Design the vessel that holds 15 mL of protein sample inside a centrifuge tube and carries two filter membranes. Datum: the tube's rim, downward.

- **Tube:** rim ring from 28.0 to 29.7 mm across; bore 28.0 mm at the rim, 27.0 mm from 1 mm down, 25.8 mm at 68 mm.
- **Cap:** liner presses down 5 mm above the rim; thread leaves 30.1 mm.
- **Membranes:** two, 32.6 x 18.4 x 0.2 mm, at least 6.5 cm² open together.
- **Support sleeve:** clear ABS, from 34 to 68 mm, 26.0 mm across at its upper end and 25.4 mm at its lower, fixed at its upper end. Its slot narrows from 21.1 x 11.08 to 20.5 x 6.32 mm and presses the membranes to 0.16 mm. A 0.8 mm chamfer widens the slot's upper mouth.

The spin pulls with 1,300 N toward the tip, at up to 2.4 MPa inside. Keep back 0.1 to 0.3 mL for a pipette. Displaced air must return. Levels must be readable. Yearly: 500,000.

The sleeve's slot gives the lower half its form: a hollow wedge whose broad faces lean 4 degrees, each with a window. Together they open 7.3 cm² and leave a seal border at least 1.8 mm wide.

Clear ABS, injection moulded, welds to the sleeve. Ridges 0.4 mm high on the shoulder melt first.

The windows stop 2.9 mm above the slot's floor, so about 0.17 mL can't drain. Ramps lead a pipette tip into it.

Above is a round reservoir with a wall of 1.7 mm or slightly more. The flange fills the 5 mm between rim and liner. As a ring 3.3 mm wide it sees about 30 MPa from rolling, against a yield near 42 MPa, so its root is blended with a quarter ellipse. Spin tests must watch that root.

A 1 mm square vent through the flange lets air back, and leaves 0.5 mm of unbroken land outside it. The scale is engraved on the opposite side.

The model, in CadQuery:

```python
"""Filter body. Z runs toward the tip from the flange's top, which lies 5 mm above the tube's rim."""

from math import radians, tan
import cadquery as cq

DRAFT = 0.5
TAPER = tan(radians(DRAFT))
DIMPLE_DEEP, PIP_D = 0.3, 1.2  # a gate is sunk in a dimple, so that its pip stays within the face
NECK_D = 29.7
BODY_L, BODY_D, BODY_BORE, BODY_DRAFT, WEDGE_Z, BODY_EDGE_R = 73, 26, 22.6, 0.6, 39, 0.5
FLANGE_D, FLANGE_T, MOUTH_LEAD_IN = 29.9, 5, 0.5  # deep, so that it doesn't roll under the spin load and fingers can grip it
ROOT_W, ROOT_L = 0.65, 1.3  # the quarter ellipse that blends the flange's seat into the wall
VENT_W, VENT_R, VENT_Y, VENT_NOTCH = 1, 0.25, 13.85, 0.6  # one narrow vent opposite the scale, air-locked when the capped unit is tipped
FLOOR_Z, FLOOR_FALL, FLOOR_R = 36.5, 1, 1.5
WEDGE_L, WEDGE_TIP_W, LEAN, FRAME_T, BODY_DIMPLE_D = 21, 6, 4, 1.6, 4
WEDGE_R, WEDGE_ROOT_R = 1, 0.8
SLOT_L, SLOT_R, POCKET_Z = 17.4, 0.8, 70.7  # the dead stop of 0.17 mL lies between the windows' end and this floor
WINDOW_Z, WINDOW_END, WINDOW_W, WINDOW_R, WINDOW_END_R, WINDOW_DRAFT = 41.8, 67.8, 14.6, 2.5, 5, 3  # 7.3 cm2 of open membrane
SILL_LAND, SILL_SLOPE = 0.3, 50  # each window ends in a ramp that leads a pipette tip into the pocket
WEDGE_MARKS = {0.2: (67.5, 3.3), 0.5: (64.6, 3.7), 0.75: (62.4, 4), 1: (60.3, 4.3), 2.5: (49.5, 3.3)}  # mL: level, length
SHORT_MARKS, LONG_MARKS = {7.5: 29, 12.5: 16.8}, {5: 35.1, 10: 22.9, 15: 10.8}  # mL: level, true to this bore
TICK_L, TICK_PAIR, TICK_R, TICK_DEEP = 3.3, 9.6, 0.25, 0.15
RIDGE_AT, RIDGE_H, RIDGE_ARCS = 11.9, 0.4, {0: 100, 90: 24, 180: 100, 270: 24}  # the weld's energy directors; middle: degrees


def drafted(length, z):
    """Half of a length that is given at the shoulder and narrows toward the tip."""
    return length / 2 + (WEDGE_Z - z) * TAPER


def body_r(z):
    """Outer radius of the reservoir. It has more draft than the bore, so the wall is thickest under the flange."""
    return BODY_D / 2 + (WEDGE_Z - z) * tan(radians(BODY_DRAFT))


def flank_x(z):
    """Half the wedge's thickness: the land that a membrane is sealed to."""
    return WEDGE_TIP_W / 2 + (BODY_L - z) * tan(radians(LEAN))


def dimple(d, z, inward):
    """The ring that is sunk round a gate's pip."""
    floor = z + inward * DIMPLE_DEEP
    return (
        cq.Workplane("XZ")
        .polyline([(PIP_D / 2, z), (PIP_D / 2, floor), (d / 2 - DIMPLE_DEEP, floor), (d / 2, z)])
        .close()
        .revolve(360, (0, 0, 0), (0, 1, 0))
    )


def wedge(length, z0, z1, offset, radius, round_tip=False):
    """A drafted bar with round corners, whose broad faces lean like the flanks, offset from them."""
    a, b = flank_x(z0) + offset, flank_x(z1) + offset
    part = cq.Workplane("XZ").polyline([(-a, z0), (a, z0), (b, z1), (-b, z1)]).close().extrude(length, both=True)
    a, b = drafted(length, z0), drafted(length, z1)
    part = part.intersect(
        cq.Workplane("YZ").polyline([(-a, z0), (a, z0), (b, z1), (-b, z1)]).close().extrude(length, both=True)
    )
    return part.edges("not <Z" if round_tip else "not(<Z or >Z)").fillet(radius)


def window_outline():
    """The +x window, in the plane where its slide meets the core."""
    a, b = drafted(WINDOW_W, WINDOW_Z), drafted(WINDOW_W, WINDOW_END)
    outline = (
        cq.Sketch()
        .polygon([(-a, WINDOW_Z), (a, WINDOW_Z), (b, WINDOW_END), (-b, WINDOW_END), (-a, WINDOW_Z)])
        .vertices("<Y")
        .fillet(WINDOW_R)
        .reset()
        .vertices(">Y")
        .fillet(WINDOW_END_R)
        .reset()
    )
    return cq.Workplane("YZ", origin=(flank_x(WINDOW_END) - SILL_LAND, 0, 0)).placeSketch(outline)


def window(reach):
    """The outer part of that window, drafted outward as far as reach."""
    return window_outline().extrude(reach, taper=-WINDOW_DRAFT)


def sample_room():
    """Reservoir, slot, dead-stop pocket, and the inner part of both windows with their ramps."""
    mouth, foot = drafted(BODY_BORE, 0), drafted(BODY_BORE, FLOOR_Z)
    [face] = window_outline().val()
    slide = cq.Vector(-FRAME_T, 0, FRAME_T * tan(radians(SILL_SLOPE)))
    ramp = cq.Workplane(obj=cq.Solid.extrudeLinear(face, slide))
    room = (
        cq.Workplane("XZ")
        .polyline([(0, 0), (mouth + MOUTH_LEAD_IN, 0), (mouth, MOUTH_LEAD_IN), (foot, FLOOR_Z), (0, FLOOR_Z + FLOOR_FALL)])
        .close()
        .revolve(360, (0, 0, 0), (0, 1, 0))
        .edges("%CIRCLE")
        .edges(">Z")
        .fillet(FLOOR_R)
    )
    return (
        room.union(wedge(SLOT_L, FLOOR_Z, POCKET_Z, -FRAME_T, SLOT_R, round_tip=True))
        .union(ramp)
        .union(ramp.rotate((0, 0, 0), (0, 0, 1), 180))
    )


def vent():
    """Lets air back from the tube: a hole through the flange, inside its seat, and a notch under the liner."""
    outline = cq.Sketch().rect(VENT_W, VENT_W).vertices().fillet(VENT_R).reset()
    hole = cq.Workplane("XY", origin=(0, VENT_Y, FLANGE_T)).placeSketch(outline)
    notch = cq.Workplane("XY", origin=(0, BODY_BORE / 2, 0)).box(
        VENT_W, VENT_Y - BODY_BORE / 2, VENT_NOTCH, centered=(True, False, False)
    )
    return hole.extrude(ROOT_L).union(hole.extrude(-FLANGE_T, taper=-2 * DRAFT)).union(notch)


root = body_r(FLANGE_T + ROOT_L)
body = (
    cq.Workplane("XZ")
    .moveTo(0, WEDGE_Z)
    .lineTo(BODY_D / 2, WEDGE_Z)
    .lineTo(root, FLANGE_T + ROOT_L)
    .ellipseArc(ROOT_W, ROOT_L, 180, 270)
    .lineTo(NECK_D / 2, FLANGE_T)
    .lineTo(FLANGE_D / 2, 0)
    .lineTo(0, 0)
    .close()
    .revolve(360, (0, 0, 0), (0, 1, 0))
    .edges(">Z")
    .fillet(BODY_EDGE_R)
)
body = body.union(wedge(WEDGE_L, WEDGE_Z, BODY_L, 0, WEDGE_R))
reach = WEDGE_L / 2 + 0.5
body = body.edges(
    cq.selectors.BoxSelector((-reach, -reach, WEDGE_Z - 0.1), (reach, reach, WEDGE_Z + 0.1), boundingbox=True)
).fillet(WEDGE_ROOT_R)
body = body.cut(sample_room()).cut(vent())
for angle in (0, 180):
    body = body.cut(window(WEDGE_L / 2).rotate((0, 0, 0), (0, 0, 1), angle))
body = body.cut(dimple(BODY_DIMPLE_D, BODY_L, -1))

# The weld's ridges melt and spread until the sleeve lands on the shoulder; they are drawn as moulded
for middle, arc in RIDGE_ARCS.items():
    ridge = (
        cq.Workplane("XZ")
        .polyline([(RIDGE_AT - RIDGE_H, WEDGE_Z), (RIDGE_AT + RIDGE_H, WEDGE_Z), (RIDGE_AT, WEDGE_Z + RIDGE_H)])
        .close()
        .revolve(arc, (0, 0, 0), (0, 1, 0))
    )
    body = body.union(ridge.rotate((0, 0, 0), (0, 0, 1), middle - arc / 2))

proud = TICK_R - TICK_DEEP
for z, length in WEDGE_MARKS.values():
    tick = cq.Workplane("YZ", origin=(0, -drafted(WEDGE_L, z) - proud, z)).circle(TICK_R).extrude(length / 2, both=True)
    body = body.cut(tick)
for marks, count in ((SHORT_MARKS, 1), (LONG_MARKS, 2)):
    for z in marks.values():
        ring = (
            cq.Workplane("XZ", origin=(0, 0, z))
            .moveTo(body_r(z) + proud, 0)
            .circle(TICK_R)
            .revolve(360, (0, 0, 0), (0, 1, 0))
        )
        ticks = (
            cq.Workplane("XY", origin=(0, -BODY_D / 2, z))
            .rarray(TICK_PAIR, 1, count, 1)
            .box(TICK_L, BODY_D / 2, 4 * TICK_R)
            .intersect(ring)
        )
        body = body.cut(ticks)

result = body
```
